In a tunnel trap this rod holds the sprung jaw open until a trigger lets go of it. Datum: the axis of its pivot pin, x = 0 above the trap's centreline; x right seen from the front, y rearward, z up (mm).

- Pivot: a fixed 3.2 mm pin along x. It bends away at both ends, at x = 14 and x = 25, so nothing can be slid on.
- Jaw: a 3.2 mm arm along x, centred at y = 8, z = 3 where x = 16. It pushes up with 66 N and must throw the rod clear once released.
- Trigger: a 3.2 mm bar along x, from x = 12.5 to 20, centred at y = 72.3, z = 8.7. It holds the rod down from above and leaves rearward. It may carry 10 N at most.
- The rod must pass over a fixed 3.2 mm crossbar at y = 73.5, z = -1.5.

Wet, gritty soil. Quantity: 60,000 a year.

A lever of at least 7:1 is needed, so the jaw has to be held close to the pin and the trigger far from it. A short nub lies over the arm, 8.6 mm from the pivot. Its slope raises the 66 N to 70 N. The tail meets the trigger's bar at 73 mm, where 70 x 8.6 / 73 = 8 N is left. The tail ends about 2 mm past the bar's centre.

The tail leaves the underside of the pin, passes below the arm and rises 7 degrees over the crossbar. The nub leaves from the top. Half a turn would join them but could lift off, so the wire makes one turn more. The bore is 3.6 mm, 0.4 mm loose for grit.

I use 3.2 mm 301 stainless spring wire. Since the pin has no free end, the former makes a hairpin. It is hooked on, and its short leg is wrapped the last turn in a fixture.

The model, in CadQuery:

```python
"""Trip rod, as set. The origin is on the pin's axis in the middle of the outer loop, at x = 21.5 in the brief."""

from math import cos, radians, sin, tan
import cadquery as cq

wire = 3.2
bend_r = 3.3  # about the wrap on its own diameter that this wire is sold to bear
eye_play = 0.4
eye_r = wire + eye_play / 2
rod_shifts = (0, 0, -1.1, -4, -3.5, -3.5)  # of each quarter turn along the pin
tail, tail_rise, tail_inset = 74.8, 7, 5.7  # ends 2 mm past the centre of the trigger's bar
nub, nub_rise, nub_inset = 11.5, 20.4, 5.9
along = cq.Plane.named("YZ")  # angles run from +y up to +z


def polar(plane, radius, angle, height=0):
    return plane.toWorldCoords((radius * cos(radians(angle)), radius * sin(radians(angle)), height))


def eye(plane, start, end, radius=eye_r):
    """Corners of a wire wrapped round the plane's axis from one angle to another, in about quarter turns."""
    count = round(abs(end - start) / 90)
    step = (end - start) / count
    turned = [step * (i + 0.5) for i in range(count)]
    return [polar(plane, radius / cos(radians(step / 2)), start + a) for a in turned]


def bent_wire(points, radius):
    """Straight runs through the points, with an arc of the given radius at each corner."""
    edges = []
    last = points[0]
    for before, corner, after in zip(points, points[1:], points[2:]):
        back = (before - corner).normalized()
        ahead = (after - corner).normalized()
        half = back.getAngle(ahead) / 2
        arc_start = corner + back * (radius / tan(half))
        arc_mid = corner + (back + ahead).normalized() * (radius / sin(half) - radius)
        arc_end = corner + ahead * (radius / tan(half))
        edges.append(cq.Edge.makeLine(last, arc_start))
        edges.append(cq.Edge.makeThreePointArc(arc_start, arc_mid, arc_end))
        last = arc_end
    edges.append(cq.Edge.makeLine(last, points[-1]))
    return cq.Wire.assembleEdges(edges)


def trip_rod_points():
    start, end = tail_rise - 90, nub_rise - 630
    return [
        polar(along, eye_r, start) + polar(along, tail, tail_rise, -tail_inset),  # tail
        *[corner + cq.Vector(x, 0, 0) for corner, x in zip(eye(along, start, end), rod_shifts)],  # a turn and a half
        polar(along, eye_r, end) + polar(along, nub, nub_rise, -nub_inset),  # nub
    ]


points = trip_rod_points()
path = bent_wire(points, bend_r)
diameter = wire

result = (
    cq.Workplane(cq.Plane(origin=points[0], normal=points[1] - points[0]))
    .circle(diameter / 2)
    .sweep(path, isFrenet=True, transition="transformed")
)
```
